Your part carries a magnetic guide sensor low over the paving, at the front corner of a snow plow robot. Datum is the sensor's centre.

The sensor is 165 mm wide, 25 mm high and weighs 250 g. Its flat back has two M4 threads, 13 mm deep, one 6.5 mm above the centre and one 6.5 mm below. The support above is an upright 25 × 25 mm aluminium profile with 6 mm T-slots, centred sideways on the sensor. It spans 372 to 577 mm above the datum, and its front face is 30 mm behind the sensor's back. The sensor must be adjustable downward by 29 mm from this position.

Nothing near the sensor may be magnetic. Loose snow can push the sensor backward with about 50 N. The part lives in slush and salt. One is needed a year.

A solid 30 × 30 mm PVC bar fills the space between sensor and profile exactly, is not magnetic and needs no coating. It is sawn to 508 mm and drilled, with nothing else to make.

Two 4.5 mm holes at the foot, 13 mm apart, take M4 screws from behind into the sensor. Two 5.5 mm holes, 409.5 and 469.5 mm above the sensor's centre, take M5 studs in slot nuts. Slackening them lets the whole post slide, and at the full 29 mm drop the lower stud is still within the profile.

Even if the studs alone held the post, the snow load would put no more than this on it at the lower stud hole: 50 N × 410 mm / (24.5 × 30² / 6) = 5.6 MPa, about a tenth of what PVC bears. The foot gives way by about 6 mm, which the sensor tolerates for a moment.

The post ends level with the sensor's underside, so it hangs no lower than it must.

The model, in build123d:

```python
"""Post. x points to the rear and z up. The origin lies on the post's axis, 20.5 below the level of the sensor's centre."""

from build123d import *

CLEAR = {3: 3.4, 4: 4.5, 5: 5.5, 6: 6.6, 8: 9, 10: 11, 16: 16.5}  # clearance holes
POST = 30
POST_Z = (8, 516)
POST_STUDS = (430, 490)
GUIDE_Z = 20.5
GUIDE_SCREWS = (-6.5, 6.5)
UP = (0, 0, 1)
AFT = (1, 0, 0)
RIGHT = (0, 1, 0)


def at(frame, point, z=UP, x=None):
    """A place in a frame, with the piece's own z and x along the given ways."""
    return frame * Plane(point, x_dir=x or (RIGHT if abs(z[0]) > 0.5 else AFT), z_dir=z).location


GROUND = Location()
POST_HOLES = [(z, CLEAR[5], "x") for z in POST_STUDS] + [(GUIDE_Z + z, CLEAR[4], "x") for z in GUIDE_SCREWS]

with BuildPart() as post:
    with BuildSketch(Plane.XY.offset(POST_Z[0])):
        Rectangle(POST, POST)
    extrude(amount=POST_Z[1] - POST_Z[0])
    for z, diameter, _ in POST_HOLES:
        with Locations(at(GROUND, (POST / 2, 0, z), AFT)):
            Hole(diameter / 2)

result = post.part
```
